A hub motor's fixed core: it holds the stator and the wheel's two bearings, and closes the open side of the turning drum. Positions run outward from the wheel's middle plane. The suspension arm's face is at -28 mm; it has a 42 mm bore, 16 mm deep, and four M5 screws on a 56 mm circle. Two 15 x 35 x 11 bearings sit at -42 to -31 and -17 to -6. The wheel's hub turns beyond them: it is 26 mm across from -4, with a 64 mm flange from 5.

The stator has a 66 mm bore and lies from -17 to 7. Its windings, 72 to 99 mm across, stand 3.3 mm further inboard and need 2 mm of air. The drum's rubber seal runs on a 106 mm diameter at about -23. The motor lead's plug needs a 14 mm hole, 43 mm from the axis.

Peak torque is 15 N m and the wheel's worst load 430 N. Wet grass outside. Twenty a year.

Nearly every surface here is round and must share one axis, so the part is turned from 6061-T6 and bored from both ends. A 42 mm spigot centres it in the arm. The bearings' seats are 34.98 mm, a light press, against a shoulder 14 mm long. The outer bearing sees 430 x 36.5 / 25 = 628 N.

The stator is bonded to a 21 mm long seat. At 15 N m the glue carries only about 0.1 MPa.

The flange would come too close to the windings, so a ring-shaped recess is milled to -22.3. That gives them their 2 mm behind and leaves 5.7 mm of flange. A 1.5 mm rim stays standing round the recess to -20. It lengthens the seal's land, so the lip runs more than 2 mm from either end.

The windings need their 2 mm at the sides too, so the recess runs from 68 to 103 mm. A stator's shoulder 70 mm across and a 2 mm rim, 102 mm inside, would leave only 1 mm and 1.5 mm. The stator still sits on a ledge 1 mm wide.

Bare aluminium would wear under a gritty lip, so the part is hard anodised, with the fits masked.

CAD program (build123d, mm):

```python
"""Stator carrier. Holds stator and bearings, and closes the drum; the seal goes onto its rim from behind. The rim reaches on round the winding, as the seal's land."""

import math
from build123d import *

PILLAR_TAP = 14
PLAY = 0.05
HUB_PILOT = 42
HUB_BACK = 5
BEARING_D = 35
BEARING_W = 11
BEARING_SEAT = BEARING_D - 0.02
REAR_BEARINGS = (-42, -17)
STATOR_BORE = 66
STACK = (-17, 7)
ARM_IN = -44
ARM_T = 16
CARRIER_PCD = 56
LEAD_R = 43
LEAD_HOLE = 14
END_TURNS = 3.3
WINDING_GAP = 2
SEAL_BORE = 106
LAND_END = -20
LAND_WALL = 1.5
ADD = Mode.ADD
CUT = Mode.SUBTRACT
PLAN = Plane.XY


def sin(degrees):
    return math.sin(math.radians(degrees))


def cos(degrees):
    return math.cos(math.radians(degrees))


def tan(degrees):
    return math.tan(math.radians(degrees))


def circle_of(diameter, count, start=0):
    return [(diameter / 2 * cos(start + 360 * k / count), diameter / 2 * sin(start + 360 * k / count)) for k in range(count)]


def corners(points):
    """Each corner of a polygon: its place, its radius, and the ways back and on."""
    spots = [Vector(p[0], p[1]) for p in points]
    for k, p in enumerate(points):
        yield spots[k], (p[2] if len(p) > 2 else 0), (spots[k - 1] - spots[k]).normalized(), (spots[(k + 1) % len(spots)] - spots[k]).normalized()


def outline(points):
    """A closed wire through corners (u, v) or (u, v, radius)."""
    stops, edges = [], []
    for at, r, back, on in corners(points):
        half = back.get_angle(on) / 2
        run = r / tan(half)
        stops.append((at + back * run, at + (back + on).normalized() * (r / sin(half) - r) if r else None, at + on * run))
    for (start, middle, end), (following, _, _) in zip(stops, stops[1:] + stops[:1]):
        if middle is not None:
            edges.append(Edge.make_three_point_arc(start, middle, end))
        if (following - end).length > 1e-4:
            edges.append(Edge.make_line(end, following))
    return Wire(edges)


def oblong(u0, u1, v0, v1, r=0):
    return [(u0, v0, r), (u1, v0, r), (u1, v1, r), (u0, v1, r)]


def bosses(plane, spots, d, low, high, mode=ADD):
    add([Solid.make_cylinder(d / 2, abs(high - low), Plane(plane.from_local_coords((u, v, min(low, high))), plane.x_dir, plane.z_dir)) for u, v in spots], mode=mode)


def holes(plane, spots, d, low, high):
    bosses(plane, spots, d, low, high, CUT)


def turned(profile, mode=ADD, plane=PLAN):
    """Revolves (diameter, height) or (diameter, height, radius) corners about the plane's normal."""
    add(plane * Solid.revolve(Face(Plane.XZ * outline([(p[0] / 2, *p[1:]) for p in profile])), 360, Axis.Z), mode=mode)


CARRIER_SCREWS = circle_of(CARRIER_PCD, 4, 45)
CARRIER_BACK = ARM_IN + ARM_T
CARRIER_FACE = STACK[0] - END_TURNS - WINDING_GAP
RECESS = (STATOR_BORE + 2, SEAL_BORE - 2 * LAND_WALL)  # clears the windings by 2 mm on both sides


def turned_carrier():
    """The stator carrier before its recess and holes."""
    inner, outer, end = *REAR_BEARINGS, HUB_BACK - 1
    with BuildPart() as carrier:
        turned([(HUB_PILOT - PLAY - 1, inner), (HUB_PILOT - PLAY, inner + 0.5), (HUB_PILOT - PLAY, CARRIER_BACK), (SEAL_BORE - 2, CARRIER_BACK), (SEAL_BORE, CARRIER_BACK + 2), (SEAL_BORE, LAND_END),
                (RECESS[0], LAND_END), (RECESS[0], STACK[0]), (STATOR_BORE - PLAY, STACK[0]), (STATOR_BORE - PLAY, end - 0.5), (STATOR_BORE - PLAY - 1, end), (STATOR_BORE - 10, end), (STATOR_BORE - 10, outer + BEARING_W),
                (BEARING_D + 0.8, outer + BEARING_W), (BEARING_SEAT, outer + BEARING_W - 0.4), (BEARING_SEAT, outer),
                (31, outer), (31, inner + BEARING_W), (BEARING_SEAT, inner + BEARING_W), (BEARING_SEAT, inner + 0.4), (BEARING_D + 0.8, inner)])
    return carrier.part


with BuildPart() as carrier:
    add(turned_carrier())
    turned(oblong(*RECESS, CARRIER_FACE, LAND_END), CUT)
    holes(PLAN, CARRIER_SCREWS, 5, CARRIER_BACK, CARRIER_BACK + PILLAR_TAP)
    holes(PLAN, [(LEAD_R, 0)], LEAD_HOLE, CARRIER_BACK, 0)

result = carrier.part
```
